This part carries a crawler track's gearbox and sprocket at the end of the side beam.

Requirements, from the sprocket's axis:
- Gearbox: a 252 mm flange on the outer side, a 200 mm pilot, and twelve M12 screws on a 228 circle, the first at 15 degrees.
- The beam's end plate is upright, 12 thick and 238 mm away. It has two slots, 20.6 x 40.6, centred 50 above and below a point 19.5 under the axis.
- On the inner side, a half-round guard of 136.5 outside radius follows the edge. Two cover plates run on from it to the end plate and drop 19.5 on the way.
- Chain force: up to 55 kN toward the beam, in a plane 51 mm outboard of the gearbox's seat. Torque: up to 3,470 N m.
- The gearbox must sit square after all welding.
- 200 a year, in mud.

The force acts beside the plate, so bending decides the thickness. From the chain to the middle of a 20 mm plate is 60 mm: 55 kN x 60 = 3.3 kN m. At the end plate the section is 273 x 20, which gives 3.3 kN m / 18,200 mm³ = 181 MPa, plus 10 MPa of direct load. The guard and covers help. Beside the bore much less plate is left, and there the gearbox's own flange bridges it.

It is laser-cut from S355. The outline follows the guard and the sloping covers, so both can be welded along its edge. Two tabs, 40 wide and 10 deep, drop into the end plate's slots and set the position before welding.

Welding distorts the plate, so the bore, the holes and a seat 255 in diameter are machined in one set-up once the guard, the covers and the end plate are welded on. Only the seams to the beam come later, and they lie far from the bore. The seat is 1 mm deep, and the pilot bore has a 1 mm lead.

The part in FreeCAD (millimetres):

```python
"""Drive plate, drawn lying flat.

The origin is on the sprocket's axis, in the plate's inner face: z points outward to the gearbox's seat, y up, and the end plate lies toward -x.
"""

from math import cos, radians, sin

import FreeCAD as App
import Part
from FreeCAD import Vector

AXLE_Z = 268
SPROCKET_Y = 800
CLEAR = {6: 6.6, 8: 9, 10: 11, 12: 13.5, 14: 15.5}  # ISO 273 clearance holes
BEAM_TOP = 385
BEAM_BACK = 550
END_T = 12
TAB = (40, 10)
TAB_SPAN = 100
PLATE_T = 20
FLANGE_SEAT = (127.5, 1)  # radius, depth: faced with the pilot bore, after welding
SHROUD_R = 136.5
ROOF_RUN, ROOF_DROP = SPROCKET_Y - BEAM_BACK - END_T, AXLE_Z + SHROUD_R - BEAM_TOP
PILOT_D = 200
FRAME_SCREWS = (114, 12, 15)


def polar(r, angle):
    return r * cos(radians(angle)), r * sin(radians(angle))


def circle_of(holes):
    r, count, first = holes
    return [polar(r, first + 360 * k / count) for k in range(count)]


def drive_plate_outline():
    top, bottom = Vector(0, SHROUD_R, 0), Vector(0, -SHROUD_R, 0)
    sides = Part.makePolygon([
        top,
        Vector(-ROOF_RUN, SHROUD_R - ROOF_DROP, 0),
        Vector(-ROOF_RUN, -SHROUD_R - ROOF_DROP, 0),
        bottom,
    ])
    arc = Part.Arc(bottom, Vector(SHROUD_R, 0, 0), top).toShape()
    return Part.Face(Part.Wire(sides.Edges + [arc]))


plate = drive_plate_outline().extrude(Vector(0, 0, PLATE_T))
tabs = [
    Part.makeBox(2 * TAB[1], TAB[0], PLATE_T, Vector(-ROOF_RUN - TAB[1], -ROOF_DROP + y - TAB[0] / 2, 0))
    for y in (-TAB_SPAN / 2, TAB_SPAN / 2)
]
plate = plate.multiFuse(tabs).removeSplitter()

seat_z = PLATE_T - FLANGE_SEAT[1]
plate = plate.cut(Part.makeCylinder(FLANGE_SEAT[0], FLANGE_SEAT[1] + 1, Vector(0, 0, seat_z)))
plate = plate.cut(Part.makeCylinder(PILOT_D / 2, PLATE_T + 2, Vector(0, 0, -1)))
# 1 mm chamfer at the pilot bore's mouth
plate = plate.cut(Part.makeCone(PILOT_D / 2 - 1, PILOT_D / 2 + 1, 2, Vector(0, 0, seat_z - 2)))
for x, y in circle_of(FRAME_SCREWS):
    plate = plate.cut(Part.makeCylinder(CLEAR[12] / 2, PLATE_T + 2, Vector(x, y, -1)))

result = plate
Part.show(result)
```
